- Guides the single post of an operator's roof that rises and lowers on a drilling rig.
- Heights are from the floor. The sleeve stands on the belly plate at 242 mm and passes the deck, whose top is at 612 mm. Both can be welded to it.
- The post is 100 mm square. Its lower end moves between 530 and 1,165 mm, and the roof's brackets come down to 1,465 mm.
- A cylinder stands inside the post on a foot 92 mm square.
- Two 10 mm hoses and a 7 mm cable enter from the front, below the post.
- A fire extinguisher's bracket hangs on the front face by two M8 screws at 1,070 and 1,100 mm, 30 mm off centre.
- Tipping load: 3.1 kNm, with rock on the roof's front edge.
- 60 a year.

A square post wants a square guide that also stops it turning, so I use S355 box section, 120 mm outside with 8 mm walls. The bore is 104 mm: 2 mm free on each side of the post, and room for the cylinder's foot.

It runs from the belly plate to 1,420 mm, 45 mm below the lowered brackets. With the roof fully up, 255 mm of post remains inside. The tipping load then presses with 3.1 kNm / 0.255 m = 12 kN at each end of that overlap, and bends the sleeve at 27 MPa. The play lets the roof nod a little, which I accept.

A 45 mm hole at 400 mm lets hoses and cable in, 107 mm below the lowest post position. Two M8 threads in the front wall hold the extinguisher.

The part in build123d (millimetres):

```python
"""Post sleeve."""

import functools
import math
from build123d import *

S355 = "structural steel S355"
SILVER = "#aab1ba paint"
BELLY = 230
BELLY_T = 12
SLEEVE = 120
SLEEVE_TOP = 1420
BOTTLE_BOLTS = [(30, 1070), (30, 1100)]
SLEEVE_WAY = 400


def outline(*corners):
    """A flat face. A corner is (x, y), (x, y, fillet radius) or (x, y, radius, "eye"), which wraps round a pin at x, y."""
    if sum(a[0] * b[1] - b[0] * a[1] for a, b in zip(corners, corners[1:] + corners[:1])) < 0:
        corners = corners[::-1]
    sides = []
    for a, b in zip(corners, corners[1:] + corners[:1]):
        ra, rb = (c[2] if len(c) == 4 else 0 for c in (a, b))
        span = Vector(b[:2]) - Vector(a[:2])
        way = span.normalized().rotate(Axis.Z, math.degrees(math.asin((ra - rb) / span.length)))
        out = Vector(way.Y, -way.X)
        sides.append([Vector(a[:2]) + out * ra, Vector(b[:2]) + out * rb, way])
    edges = []
    for k, corner in enumerate(corners):
        before, after = sides[k - 1], sides[k]
        if len(corner) == 3:
            setback = corner[2] * math.tan(math.radians(before[2].get_angle(after[2])) / 2)
            before[1], after[0] = before[1] - before[2] * setback, after[0] + after[2] * setback
        if len(corner) > 2:
            edges.append(Edge.make_tangent_arc(before[1], before[2], after[0]))
    edges += [Edge.make_line(a, b) for a, b, _ in sides if (b - a).length > 1e-6]
    face = Face(Wire(edges))
    return face if face.normal_at().Z > 0 else -face


def rectangle(x0, x1, y0, y1, r=0):
    return outline(*[(x, y, r) if r else (x, y) for x, y in ((x0, y0), (x1, y0), (x1, y1), (x0, y1))])


def box_section(w, h, wall):
    return rectangle(-w / 2, w / 2, -h / 2, h / 2, 2 * wall) - rectangle(wall - w / 2, w / 2 - wall, wall - h / 2, h / 2 - wall, wall)


def along_z(section, z0, z1, mode=Mode.ADD):
    extrude(Plane.XY.offset(z0) * section, z1 - z0, dir=(0, 0, 1), mode=mode)


def holes(d, points, plane=Plane.XY, depth=None):
    """Through holes, or holes to a depth from the face that plane lies on. A hole of a thread's size is tapped."""
    with Locations(plane), Locations(*points):
        Hole(d / 2, depth)


def made(material, finish, name=None, **more):
    """Marks a piece that the shop makes."""
    def mark(make):
        make = functools.cache(make)
        make.title = name or make.__name__[5:].replace("_", " ").capitalize()
        make.entry = {"material": material, "finish": finish, **more}
        return make
    return mark


@made(S355, SILVER)
def make_post_sleeve():
    with BuildPart() as part:
        along_z(box_section(SLEEVE, SLEEVE, 8), BELLY + BELLY_T, SLEEVE_TOP)
        holes(8, BOTTLE_BOLTS, Plane.YZ.offset(-SLEEVE / 2), 15)
        holes(45, [(0, SLEEVE_WAY)], Plane.YZ.offset(-SLEEVE / 2), 15)
    return part.part


result = make_post_sleeve()
```
